Every axis of a small four-axis robot finds its zero when a flag on the slide interrupts a slotted optical sensor. One flag design must serve all four, which makes 1,200 a year.

Take the slide's centre as zero along the travel, and its mounting face as zero height.
- Mounting: two M3 threads at 16.5 and 26.5 along the travel, 6 to one side of the sensor slot's mid-plane.
- The sensor slot is 3.2 wide.
- On three axes the prongs point at the mounting face. Their tips stop 3 short of it, and at home they cover 32 to 38 along the travel.
- On the fourth the prongs point along the travel towards the slide. At home their tips are at 37, and they span heights 0.6 to 6.6.
- Passing speed is up to 500 mm/s. There is no contact and no load.

A small angle does the job: a foot for the screws and an upright blade in the slot's mid-plane. It is laser-cut from 1 mm DC01 steel, bent once and zinc plated. In the 3.2 mm slot a 1 mm blade leaves 1.1 mm on each side.

The blade stands 6 mm high, so it dips 3 mm between prongs that point at the slide. Beyond the foot it continues as a tongue from 30 to 40 mm, which covers those prongs' full 32 to 38 mm at home. On the fourth axis the same tongue enters the prongs end-on by 3 mm.

The tongue starts 2.5 mm above the mounting face. The bend's outer radius is 2 mm, so the cut lies clear of the bend and the tongue stays flat. Two 3.4 mm holes take the M3 screws.

The model, in CadQuery:

```python
"""Home flag."""

import cadquery as cq

FLAG_SCREWS = (16.5, 26.5)
FLAG_OFFSET = 6
FLAG_T = 1
FLAG_BASE = (12, 30)
FLAG_TIP = 40
CLEARANCE = {3: 3.4, 4: 4.5, 5: 5.5, 6: 6.6, 8: 9}

half, (start, end) = FLAG_T / 2, FLAG_BASE

bracket = (
    cq.Workplane("YZ")
    .workplane(offset=start)
    .moveTo(-10.5, 0)
    .lineTo(half - 2 * FLAG_T, 0)
    .tangentArcPoint((half, 2 * FLAG_T), relative=False)
    .lineTo(half, 6)
    .lineTo(-half, 6)
    .lineTo(-half, 2 * FLAG_T)
    .tangentArcPoint((-half - FLAG_T, FLAG_T), relative=False)
    .lineTo(-10.5, FLAG_T)
    .close()
    .extrude(end - start)
)

tip = cq.Workplane("XY", origin=(end, 0, 2.5)).box(
    FLAG_TIP - end, FLAG_T, 6 - 2.5, centered=(False, True, False)
)

screws = (
    cq.Workplane("XY")
    .pushPoints([(x, -FLAG_OFFSET) for x in FLAG_SCREWS])
    .circle(CLEARANCE[3] / 2)
    .extrude(FLAG_T)
)

result = bracket.union(tip).cut(screws)
```
